Background: a toy's crank is a stack of flat pieces. This is the one that takes the torque from the gearmotor's shaft and hands it to two keys, which carry it outward through the stack.

Requirements, from the shaft's axis, with x square to the shaft's flats:
- Shaft: diameter 5.4, flats 3.6 apart. No slack on it.
- Keys: section 5 along x by 3 along y, centred at y = 8.2 and -8.2, parallel to the shaft, pushed in by hand.
- Torque: 0.078 N m, at a stall on too high a voltage.
- A retaining collar of diameter 5.2 is slipped past this piece during assembly, at x = 9 or -9.
- The nearest fixed part of the torso, the battery holder on its back, is 16.4 from the axis.
- Room along the shaft: 4 mm.
- Dry indoor use; 40,000 a year.

Torque decides this piece, and the shaft's flats are its tightest spot. I laser-cut it from 3 mm plywood, which fits the 4 mm of room. The hole follows the shaft's double-D shape at 5.3 x 3.5, 0.1 under, so it is pressed on without slack. Under torque half of each flat bears, 2.0 x 3 mm, with the two forces about 2.7 mm apart: 78/2.7 = 29 N, a mean of 4.8 MPa. That needs a stall test.

The keys are gentler: 78/16.4 = 4.8 N each. Their slots are 4.9 x 3.2, tight in the direction that carries torque and free across the sheet's thickness.

The outline is a circle of 26 with two flats 11 apart. The circle leaves about 3 mm outside each key slot. The flats, at x = 5.5, clear the collar's edge at 6.4 by 0.9.

The model, in build123d:

```python
"""Drive ply. The innermost ply: pressed on the shaft's flats, it hands the torque to the two keys."""

from build123d import *

PLY = 3  # sanded sheet, within 0.15
PLY_PLAY = 0.2  # a slot is this much wider than the sheet, whose thickness scatters
GRIP = 0.1  # a slot is this much shorter than its tab
SHAFT_D = 5.4
SHAFT_FLATS = 3.6
CRANK_D = 26
CRANK_W = 11
KEY_W = 5
KEY_AT = 8.2


def tab_slot(length, rotation=0):
    """Cuts the slot for a tab of that length into the open sketch, along x unless turned."""
    Rectangle(length - GRIP, PLY + PLY_PLAY, rotation=rotation, mode=Mode.SUBTRACT)


def double_d(d, flats):
    """A circle with two flats, square to x."""
    with BuildSketch(mode=Mode.PRIVATE) as shape:
        Circle(d / 2)
        Rectangle(flats, d, mode=Mode.INTERSECT)
    return shape.sketch


def crank_outline():
    """Its flat sides leave room for the pin's collar."""
    with BuildSketch(mode=Mode.PRIVATE) as outline:
        add(double_d(CRANK_D, CRANK_W))
        with GridLocations(0, 2 * KEY_AT, 1, 2):
            tab_slot(KEY_W)
    return outline.sketch


with BuildPart() as ply:
    with BuildSketch():
        add(crank_outline())
        add(double_d(SHAFT_D - GRIP, SHAFT_FLATS - GRIP), mode=Mode.SUBTRACT)  # TT gearmotor shaft
    extrude(amount=PLY)

result = ply.part
```
